- Nineteen of these pieces, stacked side by side, form the flow restrictor of a gas flow meter. A 40 mbar cell reads the pressure drop along the stack.
- Range: 10 to 100 l/min of dry, clean air, nitrogen or argon into an open line, 5 to 50 °C. The drop should rise nearly in proportion to flow. Keep about 6 mbar free for entry and exit losses. The cell's zero may shift by 0.04 mbar.
- Pocket, measured from its floor: 16.0 mm high, 15.1 mm along the flow and 6.1 mm across at the floor, 15.4 × 6.4 mm at the top. The channel meets it at both ends, 5 mm wide at the top and 4.7 mm at the channel's floor.
- Crush ribs in the pocket clamp the stack across the flow, 5.6 mm apart before they yield.
- A flat plate closes the pocket. A rubber bar in it reaches 0.3 mm into the pocket and must seal on the stack's top edges.
- Line pressure acts equally on all faces.
- 380,000 a year.

A drop proportional to flow needs long, low slots, so each piece is a 0.075 mm foil that spaces itself from the next. Hems folded along top and bottom make it 0.3 mm thick, which leaves a slot 0.225 mm high, 15 mm long and 14 mm wide.

For air at 100 l/min the viscous drop is about 12 × 1.8e-5 × 0.015 × 0.00167 / (19 × 0.014 × 0.000225³) = 1,800 Pa, or 18 mbar. At 10 l/min it is 1.8 mbar, where the zero shift costs 2%. That counts 19 equal slots. The stack is 5.78 mm wide and the channel 5 mm, so the outermost slot on each side gets gas only through the clearance at the stack's ends. If neither passed any, the other 17 would drop 20 mbar. Argon at 50 °C drops the most: its viscosity is 2.4e-5 instead of 1.8e-5, and it takes up a tenth more room than at 20 °C. That makes 20 × 2.4 / 1.8 × 323 / 293 = 29 mbar of the cell's 40, which still leaves the 6 mbar free.

Nineteen pieces enclose only 18 slots between them. Left open, the nineteenth slot would face the pocket wall, 0.44 to 0.57 mm from the foil instead of 0.225 mm, and its flow would not keep step with the others'. So a plain foil of 15.95 × 15 × 0.075 mm, one for each stack, is asked of the stack's designer, to be laid on that side before the stack goes in. It makes the stack 5.78 mm thick, which the ribs still clamp and the pocket, 6.1 mm across at its floor, still takes.

A slot 10% lower would drop 37% more, so the foil must not sag. A 1.5 mm tab folded at the middle of each end cuts the open span from 14 to 6.3 mm. Notches 0.5 mm wide beside it reach behind the fold, so that it bends without dragging the foil.

The height of 15.95 mm clears the plate by 0.05 mm and still squeezes the rubber by 0.25 mm.

Stainless foil sheds no rust into clean gas. At 380,000 a year it is blanked in one stroke, then folded over mandrels.

The part in FreeCAD (millimetres):

```python
"""Laminar leaf. Hems along the top and bottom, and a folded tab at each end, keep a slot of 0.225 to the next leaf.
Drawn lying flat: x runs along the flow, y along the pocket's height, z to the next leaf; the origin is the middle of the plain face"""

import FreeCAD as App
import Part
from FreeCAD import Vector

BASE_TOP = 18.5
WALL = 2.5
PACK_H = BASE_TOP - WALL - 0.05
LEAF_L = 15
LEAF_T = 0.075
LEAF_PITCH = 0.3
HEM = 0.8
TAB_W = 1.5
RELIEF = 0.5


def hemmed(length, width):
    """A strip of foil with both ends folded back."""
    r = LEAF_PITCH / 2
    fold = length / 2 - r

    def point(x, z):
        return Vector(x, -width / 2, z)

    section = [
        Part.LineSegment(point(0, 0), point(fold, 0)),
        Part.Arc(point(fold, 0), point(fold + r, r), point(fold, LEAF_PITCH)),
        Part.LineSegment(point(fold, LEAF_PITCH), point(fold - HEM, LEAF_PITCH)),
        Part.LineSegment(point(fold - HEM, LEAF_PITCH), point(fold - HEM, LEAF_PITCH - LEAF_T)),
        Part.LineSegment(point(fold - HEM, LEAF_PITCH - LEAF_T), point(fold, LEAF_PITCH - LEAF_T)),
        Part.Arc(point(fold, LEAF_PITCH - LEAF_T), point(fold + r - LEAF_T, r), point(fold, LEAF_T)),
        Part.LineSegment(point(fold, LEAF_T), point(0, LEAF_T)),
        Part.LineSegment(point(0, LEAF_T), point(0, 0)),
    ]
    wire = Part.Wire([curve.toShape() for curve in section])
    half = Part.Face(wire).extrude(Vector(0, width, 0))
    return half.fuse(half.mirror(Vector(0, 0, 0), Vector(1, 0, 0))).removeSplitter()


leaf = hemmed(PACK_H, LEAF_L).rotated(Vector(0, 0, 0), Vector(0, 0, 1), 90)
for x in (-LEAF_L / 2, LEAF_L / 2):
    corner = Vector(x - RELIEF, -TAB_W / 2 - RELIEF, -0.5)
    leaf = leaf.cut(Part.makeBox(2 * RELIEF, TAB_W + 2 * RELIEF, 1, corner))
leaf = leaf.fuse(hemmed(LEAF_L, TAB_W)).removeSplitter()

result = leaf
Part.show(result)
```
